The free end of a ball screw needs a support at the far end of a small linear axis, 1,200 times a year. Heights are from the underside of the axis's base bar, whose end face is 40 x 20 mm. The screw's axis lies 48 mm up; its 8 mm journal reaches 9 mm past that face and carries a pressed-on bearing, 8 x 22 x 7 mm, flush with the face, which must be able to float endwise by 0.5 mm. The bar offers two M4 threads, 15 mm deep, 10 mm up and 10 mm off centre, and two 4.02 mm dowel holes, 5.5 mm deep, 17.1 mm up and off centre. Tools pass over at 63 mm. A carriage with 10 kg on it may come to rest against this part.

The bearing has to sit at a fixed height over the bar, so one milled piece of 6061-T6 holds both the bearing seat and the dowels. It is 9 mm thick, like the journal's length, and 61.5 mm high, which leaves 1.5 mm under a passing tool.

The seat is bored to 22.01 mm so that the outer ring slides, and 7.5 mm deep for a 7 mm bearing, which gives the 0.5 mm of float. Behind it a 1.5 mm lip remains, with an 18 mm hole that clears the turning inner ring.

Two M4 screws go through counterbores 4.2 mm deep, so no head stands out. Two 4 mm dowels are pressed into 3.98 mm holes on the bar's side and set the position; the screws only clamp. The plate is black anodised, with the fits masked.

CAD program (build123d, mm):

```python
"""End plate."""

from build123d import *

SCREW_HEIGHT = 48  # above the profile's underside
EDGE = 0.5  # chamfer on milled edges and bearing seats
M4_HOLE = 4.5
M4_SINK = 7.5
SINK_DEPTH = 4.2  # for M4 socket heads
DOWEL_TIGHT = 3.98
DOWEL_DRILL = 3.8
DOWEL_DEPTH, DOWEL_ROOM = 5.5, 0.6  # of a blind hole; drilled that much deeper
PROFILE_W = 40
PROFILE_H = 20
SLOT_PITCH = 20
PROFILE_WALL = 1.4
CORNER_HOLE = 3
END_W, END_T, END_R = 42, 9, 2
TOOL_GAP = 1.5  # the carriage's face stands this far above the end plate
BEARING_W = 7
SEAT_D = 22.01
LIP_HOLE = 18
END_FLOAT = 0.5  # between the end bearing and its lip
CARRIAGE_H = 30
MODULE_H = SCREW_HEIGHT + CARRIAGE_H / 2
END_H = MODULE_H - TOOL_GAP
HIGH = (Align.CENTER, Align.CENTER, Align.MAX)
SIDES = (-1, 1)
SLOTS = [s * SLOT_PITCH / 2 for s in SIDES]
PORTS = [(x, PROFILE_H / 2) for x in SLOTS]
CORNER_IN = PROFILE_WALL + CORNER_HOLE / 2
PLATE_DOWELS = [(s * (PROFILE_W / 2 - CORNER_IN), PROFILE_H - CORNER_IN) for s in SIDES]  # in the profile's upper corner holes


def facing(direction, *points):
    """Places on a face that looks in that direction."""
    return [Location(Plane(point, z_dir=direction)) for point in points]


def dowel_hole(diameter):
    """The room of a blind reamed hole, downward from the origin."""
    with BuildPart() as hole:
        Cylinder(diameter / 2, DOWEL_DEPTH, align=HIGH)
        Cylinder(DOWEL_DRILL / 2, DOWEL_DEPTH + DOWEL_ROOM, align=HIGH)
    return hole.part


def upright_outline(width, height, radius):
    """Square at the foot, rounded at the top."""
    with BuildSketch() as outline:
        Rectangle(width, height, align=(Align.CENTER, Align.MIN))
        fillet(outline.vertices().group_by(Axis.Y)[-1], radius)
    return outline.sketch


def bearing_seat(depth, relief_depth):
    """The room of a 608 bearing with its lead-in and the relief inside its shoulder, downward from the origin."""
    r = SEAT_D / 2
    with BuildPart() as seat:
        with BuildSketch(Plane.XZ):
            Polygon((0, 0), (0, -relief_depth), (LIP_HOLE / 2, -relief_depth), (LIP_HOLE / 2, -depth), (r, -depth), (r, -EDGE), (r + EDGE, 0), align=None)
        revolve(axis=Axis.Z)
    return seat.part


with BuildPart() as plate:
    with BuildSketch(Plane.XZ):
        add(upright_outline(END_W, END_H, END_R))
    extrude(amount=-END_T)
    chamfer(plate.edges().group_by(Axis.Y)[0] + plate.edges().group_by(Axis.Y)[-1], EDGE)
    with Locations(*facing((0, 1, 0), (0, END_T, SCREW_HEIGHT))):
        add(bearing_seat(BEARING_W + END_FLOAT, END_T), mode=Mode.SUBTRACT)
    with Locations(*facing((0, -1, 0), *[(x, 0, z) for x, z in PORTS])):
        CounterBoreHole(M4_HOLE / 2, M4_SINK / 2, SINK_DEPTH)
    with Locations(*facing((0, 1, 0), *[(x, END_T, z) for x, z in PLATE_DOWELS])):
        add(dowel_hole(DOWEL_TIGHT), mode=Mode.SUBTRACT)

result = plate.part
```
